- Soft gripping surface on the palm-side half of a robot thumb's base segment.
- It is glued to a rigid plastic half cover with a flexible adhesive. x runs from the base pivot toward the middle joint, z toward the gripping side.
- The cover's crest is at z 14 at x 15, 13.5 at x 30 and 12.7 at x 40. Its flank stands 9.6 mm from the seam plane.
- A matching pad on the other half cover ends 0.02 mm short of the seam plane. Each cover must come off with its own pad.
- Usable length on the cover: x 13 to 47.
- Pressed and rubbed by tool handles, some of them oily.
- Indoor air up to 40 °C.
- 1,000 pieces a year.

The pad is nitrile rubber because of the oil, moulded to the cover's curve so that it lies on without being stretched.

It is 0.9 mm thick on the crest and the flank, and just over 1 mm on the rounded shoulder between them: a soft skin over a firm backing, which adds little to the thumb's size. It runs from about x 14 to 45, over the crest and well down the flank, so that a handle lying at an angle still meets rubber. The corners on the flank are rounded with 4 and 5 mm.

The inner edge stops 0.5 mm short of the seam plane. Moulding can't hold a gap of 0.02 mm, such as the matching pad has: over the pad's width of some 10 mm, rubber varies by about 0.2 mm, ten times as much. The matching pad can thus stand 0.18 mm past the plane, and this one can come 0.2 mm nearer to it. Together that takes 0.38 mm, and the other 0.12 mm is for laying the pad on. So the two pads stay apart untrimmed, and the cover lifts off with its pad in place. The price is a groove about 0.5 mm wide along the crest. The pad is glued on with the cover off, so that no adhesive runs into the seam.

Four curved ribs, 0.8 mm wide and 0.35 mm proud, run outward from the inner edge between x 26 and 38.

The model, in CadQuery:

```python
"""Thumb palm pad."""

import math
import cadquery as cq

FINGER_RIB = 0.35
RIB_W = 0.8
THUMB_PAD = 0.9
PAD_SEAM = 0.5  # from the seam plane; this edge and the matching pad's each vary by 0.2
BASE_ROWS = [(-4.2, -14.9, 10.6, 9.2), (7, -16.7, 12.8, 9.5), (15, -17.6, 14, 9.6), (30, -18.4, 13.5, 9.6), (40, -18.7, 12.7, 9.6),
             (47, -18.9, 11.6, 9.6), (56, -18.6, 8.4, 9.5), (64.5, -17.1, 5, 9.1)]
FULLNESS = 3.6
SPANS, DRAFT = 14, math.tan(math.radians(1.5))


def half_section(x, z0, z1, wide):
    """Half a superellipse across X, from z1 over the width `wide` to z0; it leans in from its widest line by the draft."""
    z, half, lean = (z0 + z1) / 2, (z1 - z0) / 2, DRAFT * abs(wide)
    fine = []
    for k in range(401):
        t = k * math.pi / 400
        rise = abs(math.sin(t)) ** (2 / FULLNESS) if 0 < k < 400 else 0
        across = math.copysign(abs(math.cos(t)) ** (2 / FULLNESS), math.cos(t))
        fine.append(cq.Vector(x, wide * rise, z + (half - lean * rise) * across))
    run = [0]
    for a, b in zip(fine, fine[1:]):
        run.append(run[-1] + (b - a).Length)
    points = [fine[0]]
    for k in range(1, SPANS):
        s = run[-1] * k / SPANS
        i = next(i for i in range(400) if run[i + 1] > s)
        points.append(fine[i] + (fine[i + 1] - fine[i]) * ((s - run[i]) / (run[i + 1] - run[i])))
    points.append(fine[-1])
    ways = [cq.Vector(0, way * wide, -lean).normalized() * (run[-1] / SPANS) for way in (1, -1)]
    return cq.Edge.makeSpline(points, tangents=ways, parameters=list(range(SPANS + 1)), scale=False)


def rounded_end(row, depth):
    """Rows that close the start over `depth`, flat with that edge radius."""
    x, z0, z1, half = row
    rows = []
    for f in (0.15, 0.3, 0.45, 0.6, 0.75, 0.87, 0.95, 1):
        edge = depth * (1 - f)
        rows.append((x + depth * (1 - math.sqrt(1 - f * f)), z0 + edge, z1 - edge, half - edge))
    return rows


def even(rows, count):
    """Rows at even steps, on curves that pass through the given ones and never overshoot them."""
    steps = [math.hypot(b[0] - a[0], max(abs(v - u) for u, v in zip(a[1:], b[1:]))) for a, b in zip(rows, rows[1:])]
    rates = [[(v - u) / h for u, v in zip(a, b)] for a, b, h in zip(rows, rows[1:], steps)]
    slopes = [rates[0], *([2 * p * q / (p + q) if p * q > 0 else 0 for p, q in zip(a, b)] for a, b in zip(rates, rates[1:])), rates[-1]]
    out = []
    for i in range(count):
        s, k = i * sum(steps) / (count - 1), 0
        while k < len(steps) - 1 and s > steps[k]:
            s, k = s - steps[k], k + 1
        t, h = s / steps[k], steps[k]
        out.append([(1 + 2 * t) * (1 - t) ** 2 * a + t * (1 - t) ** 2 * h * p + t * t * (3 - 2 * t) * b + t * t * (t - 1) * h * q
                    for a, b, p, q in zip(rows[k], rows[k + 1], slopes[k], slopes[k + 1])])
    return out


def base_skin(inset=0):
    """A smooth solid along X through BASE_ROWS (x, z0, z1, half width), `inset` under that skin."""
    rows = []
    for k, r in enumerate(BASE_ROWS):
        a, b = BASE_ROWS[max(k - 1, 0)], BASE_ROWS[min(k + 1, len(BASE_ROWS) - 1)]
        low, high, half = (inset * math.hypot(1, (b[i] - a[i]) / (b[0] - a[0])) for i in (1, 2, 3))
        rows.append((r[0], r[1] + low, r[2] - high, r[3] - half))
    first, *middle, last = rows
    first = (first[0] + inset, *first[1:])
    last = (last[0] + abs(inset) / 2, *last[1:])
    rows = [*rounded_end(first, max(4.5 - inset, 1)), *middle, last]
    sections = [cq.Wire.assembleEdges([half_section(x, z0, z1, -half), half_section(x, z0, z1, half)])
                for x, z0, z1, half in even(rows, 36)]
    return cq.Workplane(obj=cq.Solid.makeLoft(sections))


def ribs(proud_skin, places, half):
    """Arched grip ribs across X, at places along it: what they take in of a body that stands a little proud of the skin."""
    arches = cq.Workplane("XY", origin=(0, 0, 8))
    for x in places:
        arches = (
            arches.moveTo(x - 1.1, -half)
            .threePointArc((x, 0), (x - 1.1, half))
            .line(RIB_W, 0)
            .threePointArc((x + RIB_W, 0), (x - 1.1 + RIB_W, -half))
            .close()
        )
    return arches.extrude(12).intersect(proud_skin)


def thumb_pad():
    """Each cover carries its own half of the pad, and comes off with it."""
    outline = (
        cq.Workplane("XZ", origin=(0, PAD_SEAM, 0))
        .polyline([(15, 18), (14, 3), (43, -0.5), (46, 18)])
        .close()
        .extrude(-12)
        .edges("<X").fillet(4)
        .edges("<Z").fillet(5)
    )
    return (
        base_skin(-THUMB_PAD)
        .union(ribs(base_skin(-THUMB_PAD - FINGER_RIB), (27, 30.5, 34, 37.5), 4.8))
        .intersect(outline)
        .cut(base_skin())
    )


result = thumb_pad()
```
